The body of a small four-rotor drone is an open tray with four arms. This part closes it from above. Heights are from the ball cage's equator, radii from the drone's centre.

- Tray: rim at z 4.2; body radius 22.9; arms on the diagonals, 14.2 wide at radius 18 and 8.8 at radius 50, with walls about 1 thick.
- Motor pods, radius 10.75, centred at radius 58. Each has a notch 5 wide toward the body, open up to z 6.5, to be closed.
- A clear dome lies on the tray and must be held down: foot radius 22, from z 4.2 to 5.2; above it, radius 19.6.
- Four 1.7 mm tapping screws rise through the tray's floor at radius 29 on the diagonals, from z −1.5 to 2.7.
- The electronics inside lose 5 W and need air from the rotors, whose blades sweep above z 11 from radius 25 outward.
- The arms at 45° and 225° need a mark for their propellers.
- 30,000 a year.

ABS keeps its shape in a thin, flat moulding and holds tapping screws. The cover is a 1 mm plate that follows the body and arms, with a raised shoulder to z 7.3 round the dome. A recess under the shoulder traps the dome's foot, and the 39.5 mm hole leaves 0.15 mm round its neck.

Four bosses, 3.8 mm across, reach down to the tray's floor, so the screws clamp solid plastic and do not bend the plate. Their pilot holes are 1.35 mm.

Air enters by six slots of 7 × 2 mm, three in each of the arms at 135° and 315°. They are centred 21.5 mm from the motor's axis, well under the blades. The other two arms carry a pip 1.6 mm across as the propeller mark.

At each arm's end a tongue 4.7 mm wide fills the pod's notch. A shallow key in each channel locates the arm sideways.

CAD program (build123d, mm):

```python
"""Cover."""

import math
from functools import cache
from build123d import *

UP = (Align.CENTER, Align.CENTER, Align.MIN)
DRAFT = 1  # degrees
PILOT_D = 1.35
BOSS_D = 3.8
MOTOR_AT = 58
ARM_TURNS = (45, 135, 225, 315)
WALL = 1
UNDER, DECK = -2.5, 4.2  # the tray's underside and rim
BODY_BLEND = 3
ARM_ROOT, ARM_ROOT_WIDE, ARM_END, ARM_END_WIDE = 18, 14.4, 50, 9
GROOVE_AT = 42
POD_R = 10.75
POD_TOP = 6.5
POD_NOTCH = 5
BODY_SCREW_AT = 29
COVER_R, COVER_TOP, COVER_SHOULDER_R, COVER_SHOULDER = 23.15, DECK + WALL, 21.2, 7.3
DOME_FLANGE_R = 19.6
DOME_FOOT_R = 22
GRILLE_AT, GRILLE_PITCH, GRILLE_SLOTS, GRILLE_SLOT = 36.5, 3.5, 3, (7, 2)  # in the front left and the rear right arm, under the blades
PIP_D = 1.6
PIP_HIGH = 0.25
ROTORS = {"front right": (1, 0), "front left": (-1, 0), "rear left": (1, 0), "rear right": (-1, 25)}


def level(z):
    return Plane.XY.offset(z)


def polar(r, turn, across=0):
    """The point r out along the direction turn, and across to the left of it."""
    c, s = math.cos(math.radians(turn)), math.sin(math.radians(turn))
    return r * c - across * s, r * s + across * c


def post(d, z0, z1, draft=DRAFT, mode=Mode.ADD):
    """A round boss or cored hole at the current locations: d across at z0, narrowing toward z1."""
    high = abs(z1 - z0)
    with Locations(Location((0, 0, z0), (0 if z1 > z0 else 180, 0, 0))):
        if draft:
            return Cone(d / 2, d / 2 - high * math.tan(math.radians(draft)), high, align=UP, mode=mode)
        return Cylinder(d / 2, high, align=UP, mode=mode)


def slab(outline, z0, z1, draft=DRAFT, mode=Mode.ADD):
    """The outline laid at z0 and drawn out to z1, narrowing by the draft."""
    faces = [Pos(0, 0, z0) * (f if (f.normal_at().Z > 0) == (z1 > z0) else -f) for f in outline.faces()]
    return extrude(faces, amount=abs(z1 - z0), taper=draft, mode=mode)


def oblong(x0, x1, y0, y1, corner=0):
    with BuildSketch() as outline:
        with Locations(((x0 + x1) / 2, (y0 + y1) / 2)):
            RectangleRounded(x1 - x0, y1 - y0, corner) if corner else Rectangle(x1 - x0, y1 - y0)
    return outline.sketch


def arms():
    return PolarLocations(0, len(ARM_TURNS), ARM_TURNS[0])


def pods():
    return PolarLocations(MOTOR_AT, len(ARM_TURNS), ARM_TURNS[0])


def body_screws():
    return PolarLocations(BODY_SCREW_AT, len(ARM_TURNS), ARM_TURNS[0])


def arm_half_width(r):
    return (ARM_ROOT_WIDE + (ARM_END_WIDE - ARM_ROOT_WIDE) * (r - ARM_ROOT) / (ARM_END - ARM_ROOT)) / 2


def body_outline(radius, inset=0, reach=ARM_END):
    """The round body with its four arms."""
    root, end = arm_half_width(ARM_ROOT) - inset, arm_half_width(reach) - inset
    with BuildSketch() as outline:
        Circle(radius)
        with arms():
            Polygon((ARM_ROOT, -root), (reach, -end), (reach, end), (ARM_ROOT, root), align=None)
        fillet([v for v in outline.vertices() if abs(math.hypot(v.X, v.Y) - radius) < 0.01 and abs(v.Y) > 1], BODY_BLEND + inset)
    return outline.sketch


@cache
def cover_room():
    """The hollow under the cover, over the dome's foot."""
    with BuildPart() as room:
        with BuildSketch(Plane.XZ):
            Polygon((0, DECK - 0.5), (DOME_FOOT_R + 0.15, DECK - 0.5), (DOME_FOOT_R + 0.1, COVER_TOP), (COVER_SHOULDER_R - 0.4, COVER_TOP),
                    (COVER_SHOULDER_R - 0.5, COVER_SHOULDER - WALL), (0, COVER_SHOULDER - WALL), align=None)
        revolve(axis=Axis.Z)
    return room.part


@cache
def make_cover():
    with BuildPart() as cover:
        slab(body_outline(COVER_R, 0.1), DECK, COVER_TOP, 10)
        with pods():
            post(2 * POD_R, DECK, COVER_TOP, 0, Mode.SUBTRACT)
        with BuildSketch(Plane.XZ) as shoulder:
            Polygon((0, DECK), (COVER_R - 0.3, DECK), (COVER_R - 0.3, COVER_TOP + 0.6), (COVER_SHOULDER_R, COVER_SHOULDER), (0, COVER_SHOULDER), align=None)
            fillet([v for v in shoulder.vertices() if v.X > 0 and v.Y > COVER_TOP], 1.2)
        revolve(axis=Axis.Z)
        add(cover_room(), mode=Mode.SUBTRACT)
        post(2 * DOME_FLANGE_R + 0.3, COVER_SHOULDER, DECK, 0, Mode.SUBTRACT)
        with Locations(*[polar(GROOVE_AT, turn) for turn, (sense, _) in zip(ARM_TURNS, ROTORS.values()) if sense > 0]):
            post(PIP_D, COVER_TOP, COVER_TOP + PIP_HIGH, 30)  # these arms take the propellers with a pip
        # the rotors' wash enters here, runs along the arms and over the electronics, and leaves by vents below the tray
        with BuildSketch(level(DECK)):
            with PolarLocations(GRILLE_AT, 2, ARM_TURNS[1]), GridLocations(GRILLE_PITCH, 0, GRILLE_SLOTS, 1):
                SlotOverall(*GRILLE_SLOT, rotation=90)
        extrude(amount=WALL, mode=Mode.SUBTRACT)
        # tongues that close the pods' notches, keys in the channels and screw bosses
        for turn in ARM_TURNS:
            tongue = MOTOR_AT - POD_R - 0.5
            slab(Rot(0, 0, turn) * oblong(tongue, tongue + 1.15, 0.15 - POD_NOTCH / 2, POD_NOTCH / 2 - 0.15), DECK, POD_TOP, 0)
            key = arm_half_width(GROOVE_AT + 2) - WALL - 0.25
            slab(Rot(0, 0, turn) * oblong(GROOVE_AT + 1, GROOVE_AT + 2, -key, key), DECK, DECK - 0.8, 8)
        with body_screws():
            post(BOSS_D, DECK, UNDER + WALL)
            post(PILOT_D, UNDER + WALL, DECK, 0.5, Mode.SUBTRACT)
    return cover.part


result = make_cover()
```
